Warm cooling water leaves the top of a plasma chamber and has to reach a hose coupler above the surrounding hardware. This pipe takes it there.

Datum: the pipe's lower end, on its upright axis.
- The lower end stands in a socket 9.6 mm in bore and 5 mm deep, and is joined there watertight.
- The outlet axis crosses the upright axis 206 mm up and rises to the right at 11° over level.
- The coupler grips 9.53 mm tube. Its mouth is 16 mm from the crossing, and it needs 16 mm of straight, round tube inside.
- Water at 3 bar, 3 L/min, up to about 50 °C.
- A hand may pull the coupler sideways with 30 N.
- 20 a year.

Coupler and socket both ask for 9.53 mm tube, so what I choose is the wall, the bend and the metal. A 1 mm wall leaves a 7.53 mm bore, where 3 L/min flows at 1.1 m/s. The pull decides the wall: 30 N about 200 mm above the socket gives 6 N m, and a section modulus of 52 mm³ makes that 116 MPa, below the yield of 316L. The 3 bar hardly counts.

The pipe turns through 79°. With a 15 mm radius the bend uses 12.4 mm of the 32 mm outlet leg and leaves 19.6 mm straight, enough for the coupler's 16 mm. A 25 mm radius would leave only 11 mm, and the coupler would grip on the curve.

One bend in one length of tube needs no elbow and no joint between the socket and the coupler. 316L welds cleanly into the socket and stands up to the water.

The model, in build123d:

```python
"""Return riser."""

from math import cos, radians, sin
from build123d import *

CHAMBER_TOP = 1434
WATER_TUBE = 9.53
WATER_RISER_TOP = 1635
SOCKET = 5
CUT = Mode.SUBTRACT


def tube_along(path, d, bore):
    with BuildSketch(Plane(path @ 0, z_dir=path % 0)) as section:
        Circle(d / 2)
        if bore:
            Circle(bore / 2, mode=CUT)
    sweep(section.sketch, path)


def bent_tube(points, d, wall, radius):
    with BuildPart() as tube:
        with BuildLine() as path:
            FilletPolyline(*points, radius=radius)
        tube_along(path.wire(), d, d - 2 * wall)
    return tube.part


WATER_RISES = (11, 0)  # degrees over the level; this pipe takes the first
WATER_HEADINGS = [Vector(cos(radians(rise)), 0, sin(radians(rise))) for rise in WATER_RISES]
RISER_FOOT = CHAMBER_TOP - SOCKET


def water_riser(heading):
    """Corners, diameter, wall and bend radius."""
    bend = Vector(0, 0, WATER_RISER_TOP - RISER_FOOT)
    return [(0, 0, 0), bend, bend + heading * 32], WATER_TUBE, 1, 15


result = bent_tube(*water_riser(WATER_HEADINGS[0]))
```
